- Job: closes the electronics bay of a benchtop soldering robot, between its two table units. A technician must open it quickly, without removing either unit.
- Datum: machine centre line (x), front edge of the deck opening (y), deck surface (z).
- The fixed deck plates leave an opening from x = -113.8 to 113.8. It is open to the rear, where the rear panel's outer face lies at y = 585.5.
- Two cross members, 25 mm wide, lie underneath at y = 137 and 518, their tops at z = -6.35. The rear one has an M5 thread at x = 90.
- The table units' beds overhang the opening from x = ±109 outward, 0.5 mm above the deck. Their end plates, at y = 2 to 5 and 581 to 584, begin at x = ±108 and stand 0.3 mm above the deck.
- Moving table parts pass 3 mm above the deck outside x = ±97.
- Load: a hand leaning on it with 150 N. Solder drops and flux fall on it.
- The bay holds 230 V mains, so the hatch must be earthed. The frame is earthed, and its threads are free of anodising.
- 300 a year.

The beds overhang the opening, so a lid that lifts would mean removing them. I make the hatch a plain plate that slides out to the rear. At 227 mm wide it reaches 4.5 mm under each bed, which holds its edges down, and it has 0.3 mm of play to the deck on each side. One countersunk M5 screw at the rear cross member keeps it from sliding, and leaves nothing standing up to catch solder or a moving table.

The cross members set the thickness: 6.35 mm of 6061 brings the top level with the deck. Midway between them, 150 N bends it by 150 × 381³ / (48 × 69,000 × 4,840) = 0.5 mm, and at its free front edge by about 1.5 mm, so it needs no ribs.

The outline is laser-cut with 1 mm corners, then the single hole is drilled and countersunk. It is anodised with the countersink masked: the screw's head needs bare metal there to earth the hatch through the cross member, or a loose mains core could make the whole plate live.

CAD program (build123d, mm):

```python
"""Deck hatch. With its one screw out, it slides to the rear under the edges of the Y beds and opens the electronics bay.

Here the front edge of the deck opening is at y = 38, and z = 0 is the hatch's underside, 6.35 below the deck surface.
"""

from build123d import *

T6 = 6.35
SHEET = 1.52
CLEAR = {3: 3.4, 4: 4.5, 5: 5.5, 6: 6.6, 8: 9}
COUNTERBORE = {3: 6.2, 4: 7.8, 5: 9.5, 6: 11}
RIGHT = (1, 0, 0)
BACK = (0, 1, 0)
UP = (0, 0, 1)
REAR_Y = 622
DECK_Y = 38
CROSS_Y = (175, 556)
DECK_REAR = REAR_Y + SHEET
HATCH_W, HATCH_SCREW = 227, (90, CROSS_Y[1])  # its seams lie under the Y beds


def span(width, middle=0):
    return middle - width / 2, middle + width / 2


def spots(way, level, points):
    """Places on a face that looks along `way` and lies at `level`; the points give the other two coordinates."""
    axis = [abs(v) for v in way].index(1)
    return [Plane((*p[:axis], level, *p[axis:]), x_dir=BACK if axis == 0 else RIGHT, z_dir=way).location for p in points]


def drill(places, d, depth):
    with Locations(*places):
        Cylinder(d / 2, depth, align=(Align.CENTER, Align.CENTER, Align.MAX), mode=Mode.SUBTRACT)


def countersink(places, d, mouth):
    with Locations(*places):
        Cone(d / 2, mouth / 2, (mouth - d) / 2, align=(Align.CENTER, Align.CENTER, Align.MAX), mode=Mode.SUBTRACT)


def clearance(places, m, depth, sunk=0, flush=False):
    drill(places, CLEAR[m], depth)
    if sunk:
        drill(places, COUNTERBORE[m], sunk)
    if flush:
        countersink(places, CLEAR[m], 2.24 * m)


def window(xs, ys, radius, mode=Mode.SUBTRACT):
    with Locations((sum(xs) / 2, sum(ys) / 2)):
        RectangleRounded(abs(xs[1] - xs[0]), abs(ys[1] - ys[0]), radius, mode=mode)


with BuildPart() as hatch:
    with BuildSketch():
        window(span(HATCH_W), (DECK_Y, DECK_REAR), 1, Mode.ADD)
    extrude(amount=T6)
    clearance(spots(UP, T6, [HATCH_SCREW]), 5, T6, flush=True)

result = hatch.part
```
